A paintball gun tilts 20° up and down between two fixed uprights, on one pin at each side. Please design that pin; we need 50 a year.

Measure from the outer face of the gun's side plate. The plate is 3 mm thick with a 4.05 mm hole, and behind it the gun has a blind M4 thread 8 mm deep. Outward, a bronze bush of 6 mm bore runs from 0.1 to 12.0 mm. Beyond it the upright has a round recess, 11 mm across, from 12 to 15 mm.

The pin turns with the gun, and the bush stays fixed in the upright. The pin's worst load is 160 N across the axis, from the tilt link at stall plus the gun's weight. It works outdoors in wet and dust, and has to come out with a hand tool from the outside when the gun is removed.

The pin has to be tight in the gun yet free in the bush, so I make it a shoulder screw. An M4 end 10 mm long, threaded over its last 8 mm, passes the plate and enters the gun by 7 mm. The shoulder, 5.92 mm across, tightens against the plate. Tilting and shaking could still work so short a screw loose, so its thread goes in with medium-strength thread lock, which a hexagon key can still undo.

The shoulder is 12.1 mm long, so the head stops 0.1 mm clear of the bush and tightening cannot clamp the pivot. The head is 9.5 mm across, fits the 11 mm recess and takes a 3 mm hexagon key.

The first thread root, 2 mm behind the shoulder, is the weak section. With 160 N at the bush's middle, 8 mm from it, and no help from the clamped shoulder, the stress is 1,280 N mm / 3.04 mm³ = 420 MPa. That is too much for mild steel, so the pin is 42CrMo4, turned from bar and zinc-plated against rust. The bar must be bought quenched and tempered, to yield at 750 MPa or more; soft-annealed, it yields at about 420 MPa and leaves nothing in hand.

The part in CadQuery (millimetres):

```python
"""Pivot pin."""

import math

import cadquery as cq

UPRIGHT_Y = 29
UPRIGHT_T = 10
PIVOT_D = 6
PIVOT_RECESS = 3
CRADLE_Y = 21
CRADLE_T = 3
MARKER_THREAD = 8


def hexagon(af, z=0):
    corner = af / 2 / math.cos(math.pi / 6)
    points = [(corner * math.cos(i * math.pi / 3), corner * math.sin(i * math.pi / 3)) for i in range(6)]
    return cq.Workplane("XY", origin=(0, 0, z)).polyline(points).close()


BUSH_SEAT, BUSH_FLANGE = UPRIGHT_T - 2 * PIVOT_RECESS, UPRIGHT_Y + PIVOT_RECESS - CRADLE_Y - CRADLE_T - 0.1
PIVOT_SHANK, PIVOT_THREAD = BUSH_SEAT + BUSH_FLANGE + 0.2, CRADLE_T + MARKER_THREAD - 1

r, head = PIVOT_D / 2 - 0.04, PIVOT_SHANK + 3.5
pin = (
    cq.Workplane("XZ")
    .polyline([
        (0, -PIVOT_THREAD), (1.6, -PIVOT_THREAD), (2, 0.4 - PIVOT_THREAD), (2, 0),
        (r - 0.3, 0), (r, 0.3), (r, PIVOT_SHANK),
        (4.75, PIVOT_SHANK), (4.75, head - 0.5), (4.25, head),
        (1.5, head), (1.5, head - 4), (0, head - 4.9),
    ])
    .close()
    .revolve(360, (0, 0), (0, 1))
)

result = pin.cut(hexagon(3, head).extrude(-2.5))
```
